Inside a servo motor, insulated leads leave the winding close to a shaft that turns at 6000 rpm, and this piece must keep them from touching it. It stands in the 32 mm bore of a connection ring 1.6 mm thick; measured from the ring's rear face, a brake begins at 8.8 mm, and the leads, 1.8 mm thick, rise from a radius of 18.6 mm. During assembly a hexagonal hub 25.4 mm across its corners passes through, the winding may reach 130 °C, and 3,000 pieces are needed a year.

The leads only lean on this piece, so a thin sleeve will do. It must insulate and stand 130 °C, which glass-filled, flame-retardant polyamide does, and a plain two-part mould forms it.

A 31.8 mm spigot, as deep as the ring is thick, centres the sleeve in the bore, where it is bonded. A 33.6 mm shoulder sets its height and stays 0.9 mm inside the leads.

The sleeve reaches 8.4 mm behind the ring and stops about 0.4 mm short of the brake, too little for a lead to slip through. Its narrowest opening is 29.2 mm, which leaves the hub 1.9 mm all round.

The mould parts at the shoulder. The outside narrows and the inside widens toward the brake, so the sleeve releases from both halves. The wall is 1.3 mm at the brake end.

The model, in build123d:

```python
"""Lead guard. It stands in the phase ring's bore, its shoulder at z = 0, and keeps the leads off the shaft as far as the brake."""

from build123d import *

RING_BORE = 32
PCB_T = 1.6
GUARD_D, GUARD_L, GUARD_WALL = 33.6, 8.4, 1.3


def outline(points, plane=Plane.XY, radius=0):
    with BuildSketch(plane) as sketch:
        with BuildLine():
            Polyline(*points, close=True)
        face = make_face()
        if radius:
            fillet(sketch.vertices(), radius)
    return [f if f.normal_at().dot(plane.z_dir) > 0 else -f for f in sketch.sketch.faces()][0]


def lathe(points):
    """Half section, as (radius, z), for a revolve about Z."""
    return outline(points, Plane.XZ)


spigot, top = RING_BORE / 2 - 0.1, GUARD_D / 2 - 0.3
with BuildPart() as guard:
    revolve(lathe([(spigot - GUARD_WALL, -PCB_T), (spigot - 0.3, -PCB_T), (spigot, 0.3 - PCB_T), (spigot, 0), (GUARD_D / 2, 0), (top, GUARD_L), (top - GUARD_WALL, GUARD_L)]), Axis.Z)

result = guard.part
```
